A profiler's head and drive come off the stand as one module, and their two plugs must part and mate by that movement alone. This bracket holds the plugs. Origin: the column plate's right edge, at its lower M3 thread; x right, z up, y forward from the stand's socket face, mm.

- Column plate: M3 threads in the edge at y 12.5, z 0 and 129.
- Sockets on the stand: x 20, z 33.5 (44 pins) and z 90.5 (9 pins).
- Plug flanges seat at y 8.5, are 12.5 wide, and 53 and 30.8 long, with M3 holes 47 and 25 apart. Their bodies are 10.2 wide, 40.7 and 18.7 long and 8 deep, and need 0.3 of float all round.
- A cable clamp on the column's edge stands out to x 9.5 at z 90.5; its cable hangs beside the edge.
- The drive's cover leaves 30 beside the edge above z 6, but only 23 below z 0.
- A cable tie mount, M3, sits between the plugs.
- 120 a year.

The plugs sit 20 mm outside the column, with a hanging cable in between. The bracket is therefore C-shaped: an upright bar for the plugs, and two arms that reach back to the column above and below the cable.

It is milled from 6061-T6, with outline, windows and threads in one set-up, so both plugs keep their places to each other. It must not give way when 53 contacts are pushed home at once.

The bar is 16 mm wide, for the 12.5 mm flanges, and starts 12 mm from the column, 2.5 mm clear of the clamp. It is 8 mm thick, as deep as the plug bodies, so their solder ends lie level with its face and stay within reach. The windows leave 0.3 mm round each body, so the plugs can centre themselves in the sockets.

The arms are 12 mm high and end 18 mm from the column, which keeps the lower one inside the narrowing cover. One long M3 screw passes through each.

The model, in CadQuery:

```python
"""Plug bracket. Holds the head's two plugs before the sockets on the stand's bridge; the head cable's loop rises between its arms.

The brief's origin lies at x 87, y 93, z 51.5 here, and y runs backward, not forward. The heights in DOCKS count from the bench, which lies HEAD_Z below z 0."""

import cadquery as cq

CLEARANCE = {2: 2.4, 2.5: 2.9, 3: 3.4, 4: 4.5, 5: 5.5, 6: 6.6, 8: 9}
BRIDGE_Y = 98
BRIDGE_PLATE_T = 5
DOCKS = {"Data": (522, 30.8, 25, 16.3), "Control": (465, 53, 47, 38.3)}  # D-sub shells E (9 pins) and B (44 pins), IEC 60807: height on the bridge, flange, hole pitch, nose
DOCK_FLANGE = 1
DOCK_NOSE = (7.8, 6)
DOCK_GAP = 6.5
DOCK_X, DOCK_BODY, DOCK_DEEP, DOCK_FLOAT = 107, 1.2, 8, 0.3  # a body is so much larger than its nose, and so deep; it floats in its window
DOCK_BAR_W, DOCK_ARM, DOCK_ARM_Z, DOCK_TIE_Z = 16, (18, 12), (51.5, 180.5), 119  # the plugs' bracket; heights from HEAD_Z
HEAD_Z = 380
COLUMN_PAD_HALF = 87


def row(middle, pitch, count):
    return [middle + (k - (count - 1) / 2) * pitch for k in range(count)]


MOUNT_Y = BRIDGE_Y - BRIDGE_PLATE_T
PLUG_Y = MOUNT_Y - 2 * DOCK_FLANGE - DOCK_GAP

(inner, outer), root, end = row(DOCK_X, DOCK_BAR_W, 2), COLUMN_PAD_HALF, COLUMN_PAD_HALF + DOCK_ARM[0]
(foot, low), (high, top) = (row(z, DOCK_ARM[1], 2) for z in DOCK_ARM_Z)
front = PLUG_Y - DOCK_DEEP

bracket = (
    cq.Workplane("XZ", origin=(0, front, 0))
    .polyline([(root, foot), (end, foot), (end, low), (outer, low), (outer, high), (end, high), (end, top), (root, top), (root, high), (inner, high), (inner, low), (root, low)])
    .close()
    .extrude(-DOCK_DEEP)
)
for x, zs, r in ((end, (foot, top), 1), (end, (low, high), 3), (inner, (low, high), 3), (outer, (low, high), 5)):
    bracket = (
        bracket.edges("|Y")
        .filter(lambda e: abs(e.Center().x - x) < 0.01 and min(abs(e.Center().z - z) for z in zs) < 0.01)
        .fillet(r)
    )

# The plugs' windows
more = 2 * (DOCK_BODY + DOCK_FLOAT)
for z, _, _, nose in DOCKS.values():
    window = (
        cq.Workplane("XZ", origin=(DOCK_X, front, z - HEAD_Z))
        .rect(DOCK_NOSE[0] + more, nose + more)
        .extrude(-DOCK_DEEP)
        .edges("|Y")
        .fillet(3)
    )
    bracket = bracket.cut(window)

# The screws of both D-subs, and the cable tie's
screw_zs = [v - HEAD_Z for z, _, pitch, _ in DOCKS.values() for v in row(z, pitch, 2)]
screws = (
    cq.Workplane("XZ", origin=(DOCK_X, front, 0))
    .pushPoints([(0, z) for z in [*screw_zs, DOCK_TIE_Z]])
    .circle(3 / 2)
    .extrude(-DOCK_DEEP)
)

# Clearance holes along the arms
arm_holes = (
    cq.Workplane("YZ", origin=(root, PLUG_Y - DOCK_DEEP / 2, 0))
    .pushPoints([(0, z) for z in DOCK_ARM_Z])
    .circle(CLEARANCE[3] / 2)
    .extrude(DOCK_ARM[0])
)

result = bracket.cut(screws).cut(arm_holes)
```
